- A robot's elbow turns on the end of its upper arm. This part, fixed to the arm's flat back, ends that travel in both directions.
- Measure from the elbow axis, down the arm's centreline. Two M12 threads, 20 mm deep in cast aluminium, lie 173 mm from the axis, 18 mm to the left of the centreline and 60 mm to the right, seen facing the arm's back with the elbow up.
- Two cast lugs on the elbow swing past, starting 6 mm above the arm's back. Just past the working range their flanks stand 14.5 mm either side of the centreline, at 98 mm radius.
- The elbow's round barrel, 85 mm in radius, must pass freely.
- Each lug is met by a bought buffer, 16 mm in diameter and 8 mm high, with an M5 stud 6 mm long.
- Drive peak: 412 N m, to be held without folding.
- Full-speed overrun: about 125 J. The lugs must see no more than 15 kN.
- Yearly need: 400, plus spares.

412 N m at 98 mm is 4.2 kN. The stop has to stand that, yet bend before a lug is in danger, so it is a slender finger on a broad foot, laser-cut from 20 mm S355.

The contacts are 29 mm apart and two buffers take 16, so the finger is 13 mm wide. The two 6 mm studs just fit in it from either side. Its tip stops at 90 mm radius, 5 mm clear of the barrel.

Above the 8 mm coves at its root the lever is 51 mm. S355 this thick yields at 345 MPa, so the plastic moment of 20 × 13²/4 × 345 = 290 N m gives a hinge at 5.7 kN. The drive's peak marks the surface but does not fold the finger. In an overrun I expect 7 to 11 kN as the steel hardens, to be tested.

The foot is 106 mm long to span both screws, whose heads sit in 12.5 mm counterbores.

The part in OpenSCAD (millimetres):

```openscad
// Stop for J3, the elbow. It holds the peak of J3's drive (4 kN). Hit at full speed it should bend at 7 to 11 kN, half of what breaks a lug, and with its buffer take up 125 J of forearm, rotor and weight in 13 mm; it is then renewed.
// x = 0 is the arm's centreline, y = 0 the line of the two screws, 173 mm from the elbow axis, toward which y points, and z = 0 the arm's back.

$fn = 96;
eps = 0.5;

// An end stop that bends in an overrun: a foot (from x, to x, height) about y = 0, and a finger with a buffer on either side of its head.
foot = [-32, 74, 32];
thick = 20;
root = 13;
top = 83;
buffer_z = 12;

short_buffer_d = 16;
short_buffer_screw = 5;
finger_cove = 8;

// Holes that go into a face; head is a counterbore (diameter, depth).
spots = [[-18, 0], [60, 0]];
clear = 13.5;
head = [20, 12.5];


module foot_outline() {
    offset(r = finger_cove)
        offset(delta = -finger_cove)
            translate([foot[0], -foot[2] / 2])
                square([foot[1] - foot[0], foot[2]]);
}

module finger_outline() {
    offset(r = -finger_cove)
        offset(delta = finger_cove)
            union() {
                foot_outline();
                translate([-root / 2, 0])
                    square([root, top]);
            }
}

module screw_hole() {
    translate([0, 0, -eps])
        cylinder(d = clear, h = thick + 2 * eps);
    translate([0, 0, thick - head[1]])
        cylinder(d = head[0], h = head[1] + eps);
}

// Threads are drawn plain at their major diameter.
module buffer_tap() {
    translate([0, top - short_buffer_d / 2, buffer_z])
        rotate([0, 90, 0])
            cylinder(d = short_buffer_screw, h = root + 2 * eps, center = true);
}

difference() {
    linear_extrude(height = thick)
        finger_outline();
    for (spot = spots)
        translate(spot)
            screw_hole();
    buffer_tap();
}
```
